A rover's camera head turns on a micro servo that hangs upside down, so the servo's horn stays still and its case swings round. This part is what the horn stands on.

Datum: the deck's top, on the turning axis. The deck is 3 mm thick and has two 3.4 mm holes, 20 mm to the left and right. The horn's flat face must lie 14 mm above the deck. It has two arms, 14 mm long and 4.6 mm wide, also pointing left and right, with holes for 1.7 x 6 mm screws 10.5 mm from the axis. The head of its centre screw is 3.6 mm wide and sticks out 1 mm below the face.

The head weighs about 50 g, and the servo's stall torque is 0.15 N m. It swings 90 degrees each way. Indoor use; 2,000 a year.

The loads are light: at stall the two horn screws, 21 mm apart, each see 150 / 21, about 7 N. So the part is mainly a stiff, hollow spacer, moulded in ABS.

A tower with rounded ends, 31 by 15 mm at its base and 14 mm high, supports the horn over its full length. Walls and roof are 1.8 mm, open from below, with 1 degree of draft, so it cools evenly and comes straight out of the mould.

The roof alone is too thin for the horn's screws. Two small bosses under it give them 6 mm of depth, with 1.35 mm pilot holes. A 4 mm hole in the middle takes the centre screw's head and centres the horn.

The foot is 2 mm thick and 49 by 20 mm. Its length leaves room for M3 screw heads beside the tower, at the deck's two holes, where a straight driver reaches them.

CAD program (build123d, mm):

```python
"""Pedestal."""

import math
from build123d import *

DRAFT = 1
M3_CLEAR = 3.4
PILOT = {1.7: 1.35, 2: 1.6, 2.2: 1.8, 2.9: 2.3}  # holes for thread-forming screws
TUB_TOP = 92
DECK_T = 3
DECK_TOP = TUB_TOP + DECK_T
HORN_TOP = 15
HORN_HOLE_R = 10.5
PAN_EAR_Z = 124
PEDESTAL_H = PAN_EAR_Z - HORN_TOP - DECK_TOP
PEDESTAL_FOOT, PEDESTAL_TOWER, PEDESTAL_WALL, PEDESTAL_SCREW_X = (49, 20), (31, 15), 1.8, 20


def tan(degrees):
    return math.tan(math.radians(degrees))


def post(d, z0, z1, at=((0, 0),), draft=DRAFT, mode=Mode.ADD):
    """Round bosses, d across at z0, that narrow toward z1 (or widen, with a negative draft)."""
    near, far = d / 2, d / 2 - abs(z1 - z0) * tan(draft)
    with Locations(*[(x, y, (z0 + z1) / 2) for x, y in at]):
        if draft:
            Cone(*((near, far) if z1 > z0 else (far, near)), abs(z1 - z0), mode=mode)
        else:
            Cylinder(near, abs(z1 - z0), mode=mode)


def bore(d, z0, z1, at=((0, 0),), draft=0):
    """Holes, d across at their mouth z0."""
    post(d, z0, z1, at, draft, Mode.SUBTRACT)


def slab(sketch, z0, z1, draft=DRAFT, mode=Mode.ADD):
    """A sketch, full size at z0, drawn to z1 with draft."""
    for face in sketch.faces():
        solid = extrude(face, abs(z1 - z0), dir=(0, 0, 1), taper=draft, mode=Mode.PRIVATE)
        add(Pos(0, 0, z0) * (solid if z1 > z0 else solid.mirror(Plane.XY)), mode=mode)


def pedestal_tower(inset=0):
    with BuildSketch() as plan:
        SlotOverall(PEDESTAL_TOWER[0] - 2 * inset, PEDESTAL_TOWER[1] - 2 * inset)
    return plan.sketch


horn_screws = [(HORN_HOLE_R, 0), (-HORN_HOLE_R, 0)]
with BuildPart() as pedestal:
    with BuildSketch():
        RectangleRounded(*PEDESTAL_FOOT, 4)
    extrude(amount=2)
    slab(pedestal_tower(), 0, PEDESTAL_H)
    slab(pedestal_tower(PEDESTAL_WALL), 0, PEDESTAL_H - PEDESTAL_WALL, mode=Mode.SUBTRACT)
    post(3.8, PEDESTAL_H - PEDESTAL_WALL, PEDESTAL_H - 6, horn_screws)
    bore(PILOT[1.7], PEDESTAL_H, PEDESTAL_H - 6, horn_screws)
    bore(4, PEDESTAL_H, PEDESTAL_H - PEDESTAL_WALL)  # centres the horn's screw
    bore(M3_CLEAR, 0, 2, [(PEDESTAL_SCREW_X, 0), (-PEDESTAL_SCREW_X, 0)])

result = pedestal.part
```
